Two plastic cover halves of a robot arm meet edge to edge, and their seam tends to gape in the middle, where there is nothing behind it to screw to. I want a small piece inside that ties them together. The covers are 2.4 mm thick there and flat on the inside. Each has a 3.4 mm hole, 10 mm from the seam. M3 x 6 button screws go in from outside, and nobody can hold a nut once the covers are closed. The only load is the pull that keeps the sealant in the seam squeezed. It is damp inside. Make 96 a year.

Since no nut can be held, the threads must be in the strap itself: two M3 holes 20 mm apart, 10 mm each side of the seam.

A 6 mm screw has 3.6 mm left after the 2.4 mm cover. A 3 mm strap uses six full turns of thread and lets the tip show by only 0.6 mm.

I cut it by laser from 6061 sheet and tap it. Aluminium holds an M3 thread well at this light pull and does not rust in damp air, so it needs no finish. The shape is a slot outline, 9 mm wide and 29 mm long. That leaves 3 mm of metal beside each thread, and the round ends have no corners to catch cables. It is the same from both sides and both ends, so it can't go in wrong.

The model, in CadQuery:

```python
"""Seam strap."""

import cadquery as cq

STRAP_Y = 10
STRAP_T = 3
SIDES = (-1, 1)

half = STRAP_Y

result = (
    cq.Workplane("XY")
    .slot2D(2 * half + 9, 9, 90)
    .extrude(-STRAP_T)
    .cut(
        cq.Workplane("XY")
        .pushPoints([(0, side * half) for side in SIDES])
        .circle(3 / 2)
        .extrude(-STRAP_T)
    )
)
```
